Design one of two upright walls, 112 mm apart, that carry a 12 kV breaker's linkage. Places are in mm, forward of the pole axes/above a plane 10 below the base. Seats: main-shaft bush 172/132, diameter 32; half-shaft bush 292/199, 20; rocker pin 172/218 and trip-latch pin 287/107, 16; stop bars 287/143 and 286.8/174, 12; spring posts 262/224 and 164.6/163.3, 6. M4 screws: solenoid 276/135 and 276/151, counter 297/292 and 297/306, interlock switch 233/294 and 258.4/294. Auxiliary switch: 8 mm spindle 280/362, M5 at 280/327 and 280/397. Wiring: 26 mm grommet 240/420, loom 265/62. The roller pin's 17 mm head passes at 234.6/239. Roof 443, sill 14, cover 316, back wall 153, sloping to 110 at 95. In this wall's plane the open button's well reaches 304 at 218 to 234. The latch pulls 2,000 N; the dashpot's shelf, 184-256/200, adds 1.9 kN. After welding, only the main-shaft line can be bored. Yearly: 1,500.

Pins and bushes must line up with the opposite wall, yet only the main shaft's seat can be bored after welding. So the plate is laser-cut from S235 and its other seats are finished loose, in one drill jig with its partner. Mandrels through those seats then hold both walls while they are welded to roof, back wall and sill.

At 5 mm thick, the trip-latch pin's hole sees 2,000 / (16 x 5) = 25 MPa, even if this wall takes the whole pull. The M4 and M5 screws of counter and switches are tapped straight into the plate.

A 20 mm hole lets the roller pin's 17 mm head through, so the pin can go in from the side once the links are in place. The spindle has 1 mm of room all round in a 10 mm hole. The front edge stands at 308 and is notched back to 302, 2 mm clear of the button's well. A low window, 46 x 54 mm, passes the loom; there is a larger one above, 82 x 94 mm.

CAD program (FreeCAD, mm):

```python
"""Trip plate, drawn lying flat: x runs forward from the pole axes, y up from the plane 10 below the base, and z away from the opposite wall."""

import FreeCAD as App
import Part
from FreeCAD import Vector
from math import acos, asin, atan2, cos, degrees, dist, radians, sin, tan


def polar(centre, radius, angle):
    return (centre[0] + radius * cos(radians(angle)), centre[1] + radius * sin(radians(angle)))


def heading(a, b):
    return degrees(atan2(b[1] - a[1], b[0] - a[0]))


def meet(a, ra, b, rb, side):
    """The point ra from a and rb from b, left (1) or right (-1) of the way from a to b."""
    d = dist(a, b)
    return polar(a, ra, heading(a, b) + side * degrees(acos((ra * ra + d * d - rb * rb) / (2 * ra * d))))


M4 = 4
M5 = 5
CLEARANCE = {M4: 4.5}  # ISO 273, medium
MAIN_BUSH = (32, 39, 14)
HALF_SHAFT_BUSH = (20, 24, 16)
TOE = 101
BACK = 150
UNDERSIDE, DECK, KNEE, ROOF = 10, 76, 230, 446
SHEET = 3
PLATE_T = 5
FLOOR_T = 1
SOLE = UNDERSIDE + FLOOR_T
SLOPE = heading((TOE, DECK), (BACK, KNEE))
PLATE_FRONT = 308
PLATE_HEM = 95
PLATE_CORNER = 12
SILL_BACK = 222
TRIP_WINDOW = ((216, 351), (82, 94))
LOOM_WINDOW = ((265, 62), (46, 54))
BEZEL_NOTCH_Y, BEZEL_NOTCH_Z = 302, 210
WIRE_WAY = (240, 420)
WIRE_WAY_D = 26
STATE_WINDOW = (7, 362)
GAP, WIPE = 11, 4
MAIN = (172, 132)
PIVOT = (70, 43)
LEVER_REAR = 70
LEVER_FRONT = 102
POLE_CRANK = 36
POLE_LINK = 65
DRIVE_CRANK = 55
DRIVE_LINK = 87
ROCKER = (172, 218)
ROCKER_ARM = 66
PIVOT_D = 16
LEVER_TILT = degrees(asin((GAP + WIPE) / 2 / LEVER_REAR))
LEVER_PIN, LEVER_PIN_SHUT = (polar(PIVOT, LEVER_FRONT, a) for a in (LEVER_TILT, -LEVER_TILT))
CRANK_PIN, CRANK_PIN_SHUT = (meet(MAIN, POLE_CRANK, p, POLE_LINK, 1) for p in (LEVER_PIN, LEVER_PIN_SHUT))
MAIN_TURN = heading(MAIN, CRANK_PIN) - heading(MAIN, CRANK_PIN_SHUT)
DRIVE_PIN = polar(MAIN, DRIVE_CRANK, MAIN_TURN / 2)
ROLLER = meet(ROCKER, ROCKER_ARM, DRIVE_PIN, DRIVE_LINK, 1)
HALF_SHAFT = (292, 199)
TRIP = (287, 107)
STOP_ARM = 36
STOP_BAR_D = 12
STOP_BAR = polar(TRIP, STOP_ARM, 90)
BACK_STOP = (286.8, 174)
PADDLE_DROP = 11
TAB_Z = HALF_SHAFT[1] - PADDLE_DROP
SOLENOID_Y = 271
SOLENOID_Z = 120
YOKE_SCREW_Y, YOKE_SCREW_ZS = 5, (15, 31)
YOKE_SCREWS = [(SOLENOID_Y + YOKE_SCREW_Y, SOLENOID_Z + z) for z in YOKE_SCREW_ZS]
RETURN_ARM = 30
RETURN_LENGTH = 40
HOOK_SPRING_LENGTH = 106
POST_D = 6
POST_NECK = 4
STATE_FLAG = (280, STATE_WINDOW[1])
AUX_SCREWS = [(STATE_FLAG[0], STATE_FLAG[1] + z) for z in (-35, 35)]
LIMIT_HOLES = [(y, 20) for y in (-7, -32.4)]
COUNTER_Y = 299
COUNTER_BRACKET_Y = COUNTER_Y - 2
COUNTER_BRACKET_SCREWS = [(COUNTER_BRACKET_Y, z) for z in (292, 306)]
RETURNS = [
    ("trip half-shaft", (HALF_SHAFT[0] - RETURN_ARM, TAB_Z), 90, RETURN_LENGTH),
    ("holding hook", (266, 174), 186, HOOK_SPRING_LENGTH),
]
POSTS = [polar(eye, length - POST_NECK, way) for _, eye, way, length in RETURNS]
PUSH_Y = 218
PUSH_SPRING_TOP = 266
PUSH_COLLAR_T = 8
LOCK_SWITCH = (PUSH_Y + 8, PUSH_SPRING_TOP + PUSH_COLLAR_T)
LOCK_SWITCH_SCREWS = [(LOCK_SWITCH[0] - y, LOCK_SWITCH[1] + z) for y, z in LIMIT_HOLES]


def outline(points):
    """A face through corners (u, v) or rounded corners (u, v, radius)."""
    corners, stops = [Vector(p[0], p[1], 0) for p in points], []
    for k, corner in enumerate(corners):
        radius = points[k][2] if len(points[k]) > 2 else 0
        if radius:
            back = (corners[k - 1] - corner).normalize()
            on = (corners[(k + 1) % len(corners)] - corner).normalize()
            half = acos(back.dot(on)) / 2
            middle = (back + on).normalize()
            stops.append([corner + back * (radius / tan(half)),
                          corner + middle * (radius / sin(half) - radius),
                          corner + on * (radius / tan(half))])
        else:
            stops.append([corner])
    edges = []
    for stop, following in zip(stops, stops[1:] + stops[:1]):
        if len(stop) == 3:
            edges.append(Part.Arc(*stop).toShape())
        if (following[0] - stop[-1]).Length > 1e-6:
            edges.append(Part.LineSegment(stop[-1], following[0]).toShape())
    return Part.Face(Part.Wire(edges))


def holes(d, *places):
    return [Part.makeCylinder(d / 2, PLATE_T, Vector(y, z, 0)) for y, z in places]


def inner_plate(bores, windows, front_edge):
    """A partition that follows the back wall down to its hem and stands on the sill."""
    wall = BACK + SHEET / sin(radians(SLOPE)) - (KNEE - PLATE_HEM) / tan(radians(SLOPE))
    back, top, knee, snipe = BACK + SHEET, ROOF - SHEET, KNEE - SHEET * tan(radians(45 - SLOPE / 2)), 2 * SHEET
    thickness = Vector(0, 0, PLATE_T)
    plate = outline([(SILL_BACK, SOLE + SHEET), (PLATE_FRONT, SOLE + SHEET), *front_edge, (PLATE_FRONT, top), (back + snipe, top), (back, top - snipe), (back, knee),
                     (wall, PLATE_HEM), (SILL_BACK, PLATE_HEM, PLATE_CORNER)]).extrude(thickness)
    cutters = []
    for (y, z), (width, height) in windows:
        corners = [(y + i * width / 2, z + j * height / 2, PLATE_CORNER) for i, j in ((-1, -1), (1, -1), (1, 1), (-1, 1))]
        cutters.append(outline(corners).extrude(thickness))
    for d, *places in bores:
        cutters += holes(d, *places)
    return plate.cut(cutters)


def linkage_plate(bores, window, notch):
    """One of the two plates that carry rocker, trip latch and solenoids; its front edge is notched for a button's bezel."""
    shared = [(WIRE_WAY_D, WIRE_WAY), (MAIN_BUSH[0], MAIN), (PIVOT_D, ROCKER, TRIP), (STOP_BAR_D, STOP_BAR, BACK_STOP), (HALF_SHAFT_BUSH[0], HALF_SHAFT), (CLEARANCE[M4], *YOKE_SCREWS)]
    return inner_plate(shared + bores, [window, LOOM_WINDOW], [(PLATE_FRONT, BEZEL_NOTCH_Z), (BEZEL_NOTCH_Y, BEZEL_NOTCH_Z + 3, 4), *notch])


spindle_way, pin_way, notch_top = 10, 20, 242

result = linkage_plate([(POST_D, *POSTS), (spindle_way, STATE_FLAG), (M5, *AUX_SCREWS), (M4, *COUNTER_BRACKET_SCREWS, *LOCK_SWITCH_SCREWS), (pin_way, ROLLER)],
                       TRIP_WINDOW, [(BEZEL_NOTCH_Y, notch_top - 3, 4), (PLATE_FRONT, notch_top)])
Part.show(result)
```
